Warm air leaves a machine cabinet through a removable panel in its rear wall. The opening is 210 mm wide and 188 mm high in 2 mm sheet; a frame behind it laps 24 mm inward all round, with an M4 thread 12 mm from both edges at each corner. A duct collar, 150 mm outside with a 1.5 mm wall, is welded to the panel's face and takes the customer's hose. At least 5 m³/min must pass. The panel should lie flush with the wall. Yearly need: 120.

To lie flush, the panel is the same 2 mm sheet as the wall and rests on the frame behind. It measures 206 x 184 mm, which leaves an even 2 mm gap. Four 4.5 mm holes match the corner threads, 10 mm from the panel's edges.

The hole in the middle is 147 mm, the collar's inside diameter, so the collar stands on solid sheet and the air meets no step there. At 5 m³/min it moves at 0.083 / 0.017 = 4.9 m/s.

The frame's window is only 140 mm high, so it covers 3.5 mm of the hole at top and bottom. I accept that small loss and keep the common lap. The blank is laser-cut, with no bend.

The model, in build123d:

```python
"""Exhaust panel."""

from build123d import *

SHEET = 2
GAP = 2  # round a flush panel
SCREW_EDGE = 12
COLLAR_WALL = 1.5
CLEAR = {4: 4.5, 6: 6.6, 8: 9, 12: 13.5}
CENTRE = [(0, 0)]


def span(size):
    return size if isinstance(size, tuple) else (-size / 2, size / 2)


def middle(rect):
    return (rect[0] + rect[1]) / 2, (rect[2] + rect[3]) / 2


def extent(rect):
    return rect[1] - rect[0], rect[3] - rect[2]


def inset(rect, by):
    return rect[0] + by, rect[1] - by, rect[2] + by, rect[3] - by


def within(rect, points):
    """The points as measured from the rectangle's middle."""
    return [(u - middle(rect)[0], v - middle(rect)[1]) for u, v in points]


def border(rect, across=2, up=2, edge=SCREW_EDGE):
    """Screws evenly spaced round a rectangle."""
    u0, u1, v0, v1 = inset(rect, edge)
    return [(u0 + (u1 - u0) * i / (across - 1), v0 + (v1 - v0) * k / (up - 1))
            for i in range(across) for k in range(up) if i in (0, across - 1) or k in (0, up - 1)]


EXHAUST_OPENING = (-1860, -1650, 2222, 2410)


def block(x, y, z, at=CENTRE, mode=Mode.ADD):
    (x0, x1), (y0, y1), (z0, z1) = span(x), span(y), span(z)
    with Locations(*[(x0 + u, y0 + v, z0) for u, v in at]):
        Box(x1 - x0, y1 - y0, z1 - z0, align=Align.MIN, mode=mode)


def notch(x, y, z, at=CENTRE):
    block(x, y, z, at, Mode.SUBTRACT)


def boss(diameter, along, at=CENTRE, axis="Z", mode=Mode.ADD):
    start, end = span(along)
    mid = (start + end) / 2
    places = {"X": lambda y, z: Pos(mid, y, z) * Rot(0, 90, 0), "Y": lambda x, z: Pos(x, mid, z) * Rot(90, 0, 0), "Z": lambda x, y: Pos(x, y, mid)}
    with Locations(*[places[axis](*point) for point in at]):
        Cylinder(diameter / 2, end - start, mode=mode)


def drill(diameter, along, at=CENTRE, axis="Z"):
    boss(diameter, along, at, axis, Mode.SUBTRACT)


def pierce(rect, thick, holes, windows, lugs=()):
    for window in windows:
        notch(*extent(window), (-thick, 0), within(rect, [middle(window)]))
    for lug in lugs:
        block(*extent(lug), (-thick, 0), within(rect, [middle(lug)]))
    for diameter, points in (holes or {}).items():
        drill(diameter, (-thick, 0), within(rect, points))


def sheet(rect, holes=None, windows=(), lugs=(), thick=SHEET):
    """A flat blank about its middle, its outer face on z = 0. Lugs are left standing in the windows."""
    with BuildPart() as piece:
        with BuildSketch():
            Rectangle(*extent(rect))
        extrude(amount=-thick)
        pierce(rect, thick, holes, windows, lugs)
    return piece.part


def bore(collar_size):
    return collar_size - 2 * COLLAR_WALL


opening = EXHAUST_OPENING
screws = border(EXHAUST_OPENING)
holes = {bore(150): [middle(EXHAUST_OPENING)]}
windows = ()

result = sheet(inset(opening, GAP), {CLEAR[4]: screws, **(holes or {})}, windows)
```
